I need the bare circuit board, outline and holes, for a line sensor at the front of a small robot. It has five channels, the outer two at least 80 mm apart, and must stay within 110 mm so that the tyres remain the widest part.

The datum is midway between two M3 screws, 63 mm apart, on two strips that carry the board from below. Each strip is 15 mm wide and ends 5 mm ahead of its screw. The reflective sensors hang under the board. Each has a body 5.8 mm wide by 10.2 long, four leads on 2.54 × 5.5 mm, and two clips 3.8 mm apart that need 2.5 mm holes. The lead leaves rearward from a seven-pin header of 2.54 mm pitch. Indoor use; 300 boards a year.

FR4, 1.6 mm thick, is both circuit and beam here, so no separate carrier is needed. The outline is 95 × 23 mm.

The strips decide the layout from front to back. The sensors' centres lie 11.5 mm ahead of the screws, so their bodies begin 1.4 mm beyond the strips' ends and can hang free. Across, they sit at 0, ±24 and ±43.5 mm. That spreads them over 87 mm and still leaves 0.85 mm of board outside the last clip holes.

The screws pass through slots 20 mm long and 3.2 wide. The board can therefore slide about 7 mm either way, to be centred on the robot. The header's seven 1 mm holes lie along the rear edge, between the slots, where the lead leaves without crossing the sensors.

The part in CadQuery (millimetres):

```python
"""Line bar.

The origin is the middle of the board's underside, 7 mm ahead of the point midway between the two screws; y runs rearward, z up.
"""

import cadquery as cq

M3_CLOSE = 3.2
STRIP_SPAN = 60
STRIP_Y = -20  # a place in the robot, like BAR_Y; the bar's screws lie half of STRIP_SPAN ahead of it, at y = -50
PCB = 1.6
PIN_PITCH = 2.54
PIN_HOLE = 1
BAR_L, BAR_W, BAR_R, BAR_Y = 95, 23, 1, -57
BAR_SLOT, BAR_SLOT_X, BAR_SLOT_Y = 20, 32.5, STRIP_Y - STRIP_SPAN / 2 - BAR_Y
BAR_HEADER_Y = 9.5
BAR_PINS = 7
SENSOR_XS, SENSOR_Y = (-43.5, -24, 0, 24, 43.5), -4.5  # the outer two keep a web to the board's end
SENSOR_LEADS = (2.54, 5.5)
SENSOR_CLIPS = 3.8
SENSOR_CLIP_HOLE = 2.5


def corners(span):
    return [(i * span[0] / 2, j * span[1] / 2) for i in (-1, 1) for j in (-1, 1)]


bar = (
    cq.Workplane("XY")
    .rect(BAR_L, BAR_W)
    .extrude(PCB)
    .edges("|Z")
    .fillet(BAR_R)
    .faces(">Z")
    .workplane(origin=(0, BAR_SLOT_Y, 0))
    .rarray(2 * BAR_SLOT_X, 1, 2, 1)
    .slot2D(BAR_SLOT, M3_CLOSE)
    .cutThruAll()
    .faces(">Z")
    .workplane(origin=(0, BAR_HEADER_Y, 0))
    .rarray(PIN_PITCH, 1, BAR_PINS, 1)
    .hole(PIN_HOLE)
    .faces(">Z")
    .workplane(origin=(0, SENSOR_Y, 0))
    .pushPoints([(x + dx, dy) for x in SENSOR_XS for dx, dy in corners(SENSOR_LEADS)])
    .hole(PIN_HOLE)
    .faces(">Z")
    .workplane(origin=(0, SENSOR_Y, 0))
    .pushPoints([(x + side * SENSOR_CLIPS / 2, 0) for x in SENSOR_XS for side in (-1, 1)])
    .hole(SENSOR_CLIP_HOLE)
)

result = bar
```
